- Holds a braided loom of wires and, in four arms of the six, a 6 mm water hose fast inside a folding drone arm, just behind the hinge, so that no pull reaches the plugs further out.
- Datum: a flat shoulder inside the arm, z away from the hinge.
- For z above 0 the arm is a tube of 31 mm bore. Below 0 a 24 mm way leads 27 mm to the hinge, its edge at the shoulder chamfered to 27 mm.
- With the hose in it, the loom is 12 mm across. It runs parallel to the axis, 5 mm above it. Its wires are two of 3.6 mm and one of 2 mm.
- A stretched elastic cord pulls the loom toward the hinge all the time, with 18 N when the arm is out and 20 N when it is folded.
- It goes into the tube with the loom already through it. Damp and some spray get in.
- 1,800 a year.

Twenty newtons toward the hinge can be taken by the shoulder, so the grip is a plug that can't pass it. Its body is 31.4 mm in the 31 mm tube, a light squeeze that keeps it in place, and 6 mm long. A 5 mm nose, 24 mm across, lines the edge of the way and keeps the braid off the metal there.

The loom's hole is 11.4 mm for a 12 mm loom, set 5 mm off centre. Squeeze alone may creep under a pull that never lets up, so a collar 15 mm across and 5 mm long stands behind the body, and a 2.5 mm cable tie draws its 1.8 mm wall onto the braid.

In the two arms without a hose, the wires alone make a bundle some 7 mm wide, far too thin for the 11.4 mm hole and its collar to hold. So the loom's designer is asked to have a 40 mm piece of the same 6 mm hose taped to those wires before their braid goes on, which brings the loom to 12 mm where the grip sits. The piece starts level with the nose's tip and ends 24 mm past the collar, so that neither cut end lies in the bend at the hinge.

EPDM stands the damp and grips without cutting the hose. It is pressed in a mould that parts at the shoulder, with a pin for the hole.

The model, in CadQuery:

```python
"""Loom grip."""

import cadquery as cq

TUBE_D = 35
TUBE_WALL = 2
WIRE_BORE = 24
LOOM_Z = 5
GRIP_BORE, GRIP_COLLAR, GRIP_SQUEEZE = 11.4, (15, 5), 0.2  # a cable tie draws each grip's collar onto the loom
GRIP_BODY = 6
GRIP_NOSE = 5


def turned(profile):
    """The solid of a closed profile of (diameter, place along the axis)."""
    points = [(d / 2, s) for d, s in profile]
    return cq.Workplane("XZ").polyline(points).close().revolve(360, (0, 0), (0, 1))


def grip_outside():
    """A nose that lines the way to the hinge, a body that fills the tube and bears on the shoulder, and a collar for the tie."""
    d, (collar, high) = TUBE_D - 2 * TUBE_WALL + 2 * GRIP_SQUEEZE, GRIP_COLLAR
    body = turned([(0, -GRIP_NOSE), (WIRE_BORE - 0.4, -GRIP_NOSE), (WIRE_BORE, 0), (d, 0), (d, GRIP_BODY - 1), (d - 2, GRIP_BODY), (0, GRIP_BODY)])
    return body.union(cq.Workplane("XY", origin=(0, LOOM_Z, GRIP_BODY)).circle(collar / 2).extrude(high))


def grip_opening(past):
    return (
        cq.Workplane("XY", origin=(0, LOOM_Z, -GRIP_NOSE - past))
        .circle(GRIP_BORE / 2)
        .extrude(GRIP_NOSE + GRIP_BODY + GRIP_COLLAR[1] + 2 * past)
    )


result = grip_outside().cut(grip_opening(1))
```
